- Carries the three contact arms of a 250 A breaker so that they open together. It swings 18°. One a breaker, 2,000 a year.
- Datum: the swing axis. "Forward" is toward the contacts.
- Arms: copper, 6 mm thick, 35 mm apart, undersides 7.3 mm below the axis. Each rocks on a 3 mm pin 19.5 mm forward and 2.8 mm below, and must be stopped after 4°.
- Under each arm, 5 mm behind the axis, a spring of 6.4 mm diameter and 10.5 mm fitted length has its top level with the axis.
- Two drive links, 22.6 mm apart inside, hold the middle arm's pin line.
- Two braids leave each arm's flanks above and behind the axis and must flex.
- Bearings: two walls 5 mm thick, 36 mm apart, with open seats to suit.
- Load: 20 N at each contact, 51.5 mm forward.
- It insulates 230 V phases beside arcs.

The part must insulate, stay stiff and not melt near an arc, so it is compression-moulded BMC, a thermoset.

Three slotted carriers stand on one 13 mm shaft. An outer arm twists the shaft with 20 × 51.5 = 1,030 N·mm. Over about 18 mm of shaft that moves the contact by less than 0.1 mm.

The slots are about 6.5 mm wide at the top for the 6 mm arms. Their floor lies 8 mm below the axis, so an arm meets the carrier's front end after rocking 4°. A 7.2 mm well behind the axis seats each spring. Behind the axis the shaft is cut flat, 3.5 mm above it, to make room for the braids.

The middle carrier is 22.2 mm wide and so fills the space between the links. The pin holes are drilled and reamed in line after moulding, to 2.98 mm, so that the pins press in and all three arms share one axis.

CAD program (CadQuery, mm):

```python
"""Crossbar. Three carriers on one shaft; the middle one fills the room between the drive links. A spring rocks each arm on its pin until it meets
the carrier's toe; as the contacts shut they push it back against the spring, which gives 2.2 mm of wipe; the play of the pins and the twist of the shaft take 0.7 mm of it."""

from math import cos, radians, sin, tan
import cadquery as cq

PHASE_PITCH = 35
PHASES = (-PHASE_PITCH, 0, PHASE_PITCH)
MAIN_W = 105
DRAFT = 0.6
ARM_T = 6
ARM_BELLY = 13.7
ARM_ROCK = 4
ARM_PIN_SEAT = 2.98
PIGTAIL_X = 5
CROSSBAR_D, CARRIER_W, CARRIER_TOP, CARRIER_DROP, CARRIER_HEEL, CARRIER_TOE, CARRIER_BOSS = 13, 12, 3.5, 12.5, 10, 30, 24
CROSSBAR = cq.Vector(-11.5, 21)
HIP = cq.Vector(0, 45)
UPPER_LINK_L = 14
LOWER_LINK_L = 14
UPPER_LEAN = 17
LOWER_LEAN = 16
MECH_GAP = 0.2
LOWER_LINK_X = 11.3
ARM_SPRING_Y = -16.5
ARM_SPRING_Z = 10.5


def polar(r, angle):
    return cq.Vector(r * cos(radians(angle)), r * sin(radians(angle)))


KNEE = HIP + polar(UPPER_LINK_L, UPPER_LEAN - 90)
ARM_PIN = KNEE + polar(LOWER_LINK_L, LOWER_LEAN - 90)


def block(x, width, y0, y1):
    """A block with rounded corners, drafted up and down from the shaft's axis."""
    plan = cq.Sketch().rect(width, y1 - y0).vertices().fillet(1)
    base = cq.Workplane("XY", origin=(x, (y0 + y1) / 2, 0))
    upper = base.placeSketch(plan).extrude(CARRIER_TOP, taper=1)
    lower = base.placeSketch(plan).extrude(-CARRIER_DROP, taper=1)
    return upper.union(lower)


def arm_carriers():
    boss = LOWER_LINK_X - MECH_GAP
    carriers = [block(x, CARRIER_W, -CARRIER_HEEL, CARRIER_TOE) for x in PHASES[::2]]
    middle = block(0, 2 * boss, -CARRIER_HEEL, CARRIER_BOSS).union(block(0, CARRIER_W, CARRIER_BOSS / 2, CARRIER_TOE))
    return carriers + [middle]


drilled = True

pin, top = ARM_PIN - CROSSBAR, CROSSBAR_D / 2 + 0.5
floor = CROSSBAR.y - ARM_BELLY + (CARRIER_TOE - pin.x) * tan(radians(ARM_ROCK))

shaft_end = cq.Plane(origin=(-PHASE_PITCH, 0, 0), xDir=(0, 0, -1), normal=(1, 0, 0))
bar = cq.Workplane(shaft_end).circle(CROSSBAR_D / 2).extrude(2 * PHASE_PITCH)
for carrier in arm_carriers():
    bar = bar.union(carrier)

above = cq.Workplane("XY", origin=(0, 0, top))
arm_slots = (
    above.pushPoints([(x, (CARRIER_TOE - CARRIER_HEEL) / 2) for x in PHASES])
    .rect(ARM_T + 2 * 0.27, CARRIER_TOE + CARRIER_HEEL + 6)
    .extrude(-top - floor, taper=DRAFT)
)
# room for the pigtails
pigtail_room = (
    above.pushPoints([(x, -(CARRIER_HEEL + 3) / 2) for x in PHASES])
    .rect(4 * PIGTAIL_X, CARRIER_HEEL + 3)
    .extrude(CARRIER_TOP - top, taper=DRAFT)
)
spring_seats = (
    above.pushPoints([(x, ARM_SPRING_Y - CROSSBAR.x) for x in PHASES])
    .circle(7.2 / 2)
    .extrude(ARM_SPRING_Z - CROSSBAR.y - top, taper=DRAFT)
)
bar = bar.cut(arm_slots).cut(pigtail_room).cut(spring_seats)

if drilled:
    bar = bar.cut(cq.Workplane("YZ", origin=(-MAIN_W, pin.x, pin.y)).circle(ARM_PIN_SEAT / 2).extrude(2 * MAIN_W))

result = bar
```
